- Fixed half of an auxiliary contact in a 220 V control circuit, with its own cable terminal.
- Datum: centre line of the moving bridge, on top of the moulded support. x points outward, z up.
- Tip: silver-nickel disc, 4 mm across, centred at x = 11.5 with its underside at z = 1.5. The bridge lands on it with about 1 N and covers everything out to x = 14.3.
- Support: flat from x = 14.5 to 23.7, falling away beyond. An M4 screw comes up through it at x = 19.4 and projects 3.3 mm.
- Terminal: M4 screw for 0.75 to 2.5 mm², seated at x = 28.9, z = -0.6, its axis leaning outward by 25°.
- An identical terminal position lies 25 mm higher, with a parallel screw. A 7 mm screwdriver must pass it.
- The cable clamp is 8.5 mm square and hooks past one long edge, 4.95 mm from the screw's axis.
- A moulded wall stands along the other long edge, 4.5 mm from the centre line of the row.
- 200,000 a year, for open gear in a cabinet.

Contact, fixing and terminal lie in one row, so one strip of brass serves all three. It is 8 mm wide, which fits inside the clamp's hook, and 1.5 mm thick. The wall, 0.5 mm from its other edge, stops it from swinging round its one fixing screw when the terminal is tightened.

Beyond the support the strip bends down by 25°, square to the leaning screw. The screws of the two levels are then 25 × sin 25° = 10.6 mm apart across their axes. Half a clamp and half a driver take 4.25 + 3.5 mm, so the driver passes with 2.8 mm to spare.

Both M4 threads are in drawn collars. Each gives 3 mm of thread, about four turns, where flat sheet would give two. The fixing collar points up, because its screw comes from below, and stands 2.4 mm clear of the bridge's end. The terminal collar points down and leaves a flat top for the cable.

A progressive die makes the strip and taps it; tin keeps the cable joint from tarnishing.

CAD program (CadQuery, mm):

```python
"""Aux contact."""

from math import cos, radians, sin, tan
import cadquery as cq

PLATE_W = 8
PLATE_T = 1.5
AUX_FIXING_X = 19.4
AUX_TIP_X = 11.5
KNEE_X, TILT, SCREW_REACH = 24.2, 25, 4.8  # the corner terminals lean outward, so that a driver reaches the lower past the upper
BEND_R = 1.2  # inside radius


def collar(body, plane, d=4):
    """A tapped collar, drawn from a plate's first face, at the plane, to one thickness beyond its second."""
    boss = cq.Workplane(plane).workplane(offset=PLATE_T).circle((d + PLATE_T) / 2).extrude(PLATE_T)
    bore = cq.Workplane(plane).circle(d / 2).extrude(2 * PLATE_T)
    return body.union(boss).cut(bore)


angle = radians(TILT)
length = SCREW_REACH + 4.2
half_t = PLATE_T / 2
miter = half_t * tan(angle / 2)


def leaning(along, up):
    """A point (x, z) on the corner terminal, along its middle line from the knee and up from that line."""
    return (
        KNEE_X + along * cos(angle) + up * sin(angle),
        half_t - along * sin(angle) + up * cos(angle),
    )


plate = (
    cq.Workplane("XZ")
    .polyline([
        (AUX_TIP_X - 3.5, 0),
        (KNEE_X - miter, 0),
        leaning(length, -half_t),
        leaning(length, half_t),
        (KNEE_X + miter, PLATE_T),
        (AUX_TIP_X - 3.5, PLATE_T),
    ])
    .close()
    .extrude(PLATE_W / 2, both=True)
)
plate = plate.edges("|Z").fillet(1)
plate = plate.edges(cq.selectors.NearestToPointSelector((KNEE_X - miter, 0, 0))).fillet(BEND_R)
plate = plate.edges(cq.selectors.NearestToPointSelector((KNEE_X + miter, 0, PLATE_T))).fillet(BEND_R + PLATE_T)

# The corner terminal's collar points down, away from its screw
screw_x, screw_z = leaning(SCREW_REACH, half_t)
plate = collar(
    plate,
    cq.Plane(
        origin=(screw_x, 0, screw_z),
        xDir=(cos(angle), 0, -sin(angle)),
        normal=(-sin(angle), 0, -cos(angle)),
    ),
)
plate = collar(plate, cq.Plane.named("XY", origin=(AUX_FIXING_X, 0, 0)))

result = plate
```
